Needed: a cover for each end of the hinge pins in a motion platform's legs. It closes the bearing bore, sets the bearing and lets grease in.

- Datum is the outer face of the fork's cheek. The cheek ends in a half round of 60 mm diameter about a 40 mm bore.
- The back of the bearing's outer ring lies 5.45 mm below that face, under a 0.5 mm shim with a 31 mm bore.
- The inner ring turns, 6.7 mm below the face; it must not be touched.
- Three M4 threads lie on a 49 mm circle.
- A flush M6 grease nipple has 5 mm of thread.
- The taper bearing carries 9.25 kN radially, with a raceway angle of 13.1 degrees, and pushes the cover outward.
- The hall is dusty, and the fork is greased without dismantling.
- Each platform takes 24, so 720 are made a year.

Under radial load the taper bearing thrusts outward with about 1.25 × 9.25 × tan 13.1° = 2.7 kN. Three M4 screws take 0.9 kN each, or 102 MPa.

The cap is turned from C45, drilled and blackened. Its spigot, 39.95 mm in diameter and 4.95 mm long, presses the shim onto the outer ring just as the flange meets the cheek. The shim then sets the end play, and the cap needs no fitting.

A recess 31 mm wide and 1.5 mm deep keeps the middle away from the inner ring and leaves a chamber for grease. Above it the cap is still 7.45 mm thick, enough for the nipple's 5 mm of thread in the centre.

The 4 mm flange follows the cheek's 60 mm round. Countersunk screws keep its face flat; their countersinks end 0.4 mm inside the rim's chamfer.

CAD program (FreeCAD, mm):

```python
"""Pin cap."""

import math
import FreeCAD as App
import Part
from FreeCAD import Vector

SLIP = 0.05
LEAD_IN = 0.5
SHIM_T = 0.5  # shims are picked in steps of 0.05 to take the end play out of each pair of cups or outer rings

METRIC = {4: {"clear": 4.5, "sunk": 8.96}}
B30203 = {"od": 40, "t": 13.25}  # a taper roller bearing to ISO 355
TONGUE_W = 28
FORK_W = 66
FORK_D = 60
NILOS_T = 0.3
PIN_CUP = TONGUE_W / 2 + NILOS_T + B30203["t"]
PIN_SPIGOT = FORK_W / 2 - PIN_CUP - SHIM_T
PIN_CAP_T = 4
PIN_CAP_PCD = 49
PIN_CAP_RECESS = (31, 1.5)
FUNNEL_THREAD = 6


def circle_of(pcd, angles):
    return [(pcd / 2 * math.cos(math.radians(a)), pcd / 2 * math.sin(math.radians(a))) for a in angles]


PIN_CAP_HOLES = circle_of(PIN_CAP_PCD, (30, 150, 270))


def countersunk(d, depth, x, y, top):
    rim = METRIC[d]["sunk"] / 2 + 0.1
    sink = rim - d / 2
    hole = Part.makeCylinder(METRIC[d]["clear"] / 2, depth, Vector(x, y, top - depth))
    return hole.fuse(Part.makeCone(d / 2, rim, sink, Vector(x, y, top - sink)))


spigot = (B30203["od"] - SLIP) / 2
end = -PIN_SPIGOT
recess, deep = PIN_CAP_RECESS
thickness = PIN_CAP_T
screw = 4
holes = PIN_CAP_HOLES

# flange and spigot, with a lead-in on the outer rim of each
cap = Part.makeCylinder(FORK_D / 2, thickness)
cap = cap.fuse(Part.makeCylinder(spigot, PIN_SPIGOT, Vector(0, 0, end))).removeSplitter()
rims = [e for e in cap.Edges
        if abs(e.CenterOfMass.z - thickness) < 1e-4 or abs(e.CenterOfMass.z - end) < 1e-4]
cap = cap.makeChamfer(LEAD_IN, rims)

# recess in the end of the spigot
cap = cap.cut(Part.makeCylinder(recess / 2, deep, Vector(0, 0, end)))

# screw holes
for x, y in holes:
    cap = cap.cut(countersunk(screw, thickness, x, y, thickness))

# nipple
cap = cap.cut(Part.makeCylinder(FUNNEL_THREAD / 2, thickness - end + 2, Vector(0, 0, end - 1)))

result = cap.removeSplitter()
Part.show(result)
```
